Design the hour hand for a wall clock with a gold dial 197 mm across. It must show up black from across a room and be plainly shorter than the minute hand, which reaches 80 mm.

It goes on the movement's plastic hour tube, which tapers by 1 in 20 on diameter. Measured forward from the dial's face, the tube is 5.5 mm across at 7.5 mm and 5.3 mm at its end, at 11.5 mm. A fixed brass bush ends at 6.0 mm and the back of the minute hand is at 12.0 mm; touch neither. The fitter must be able to turn the hand on the tube to line it up at twelve, and it must then stay put. Imbalance: 300 µN·m at most. We need 20,000 a year, for indoor use.

The hand has to grip a tapered plastic tube by friction alone. A plain hole in thin sheet would bear on one edge and let the tip wobble, so the hub has a collar, 1 mm high, drawn toward the dial. Its bore is 5.45 mm. With its end where the tube is 5.5 mm, it is 0.05 mm tight there, and the plastic gives.

On this taper, 0.07 mm of scatter in diameter shifts the hand by 1.4 mm. There is 1.5 mm to the bush and 3.0 mm to the minute hand.

It is stamped from 0.46 mm aluminium 5052-H32 in a progressive die that also draws and sizes the collar, then painted black. The 10 mm hub leaves 2 mm of flat metal round the collar. The bar is 4 mm wide and reaches 53.5 mm, two thirds of the minute hand. Its imbalance is 69 µN·m.

The part in OpenSCAD (millimetres):

```openscad
// Hour hand. Its drawn collar is pushed up the hour tube's taper until it grips; the plastic gives.
//
// Z points forward, away from the dial; z = 0 is the hand's front face, 9 mm forward of the dial's face.

$fn = 96;

hand_t = 0.46;
collar_h = 1;  // the hour hand's drawn collar
grip = 0.05;   // and its interference on the seat
hour_l = 53.5;
hour_w = 4;
hour_hub = 10;
hour_seat = 5.5;

eps = 0.01;

module hand_blank(length, width, hub) {
    translate([0, 0, -hand_t])
        linear_extrude(height = hand_t) {
            circle(d = hub);
            translate([-width / 2, 0])
                square([width, length]);
        }
}

module hand() {
    difference() {
        union() {
            hand_blank(hour_l, hour_w, hour_hub);
            translate([0, 0, -(hand_t + collar_h)])
                cylinder(h = hand_t + collar_h, d = hour_seat - grip + hand_t);
        }
        translate([0, 0, -(hand_t + collar_h) - eps])
            cylinder(h = hand_t + collar_h + 2 * eps, d = hour_seat - grip);
    }
}

hand();
```
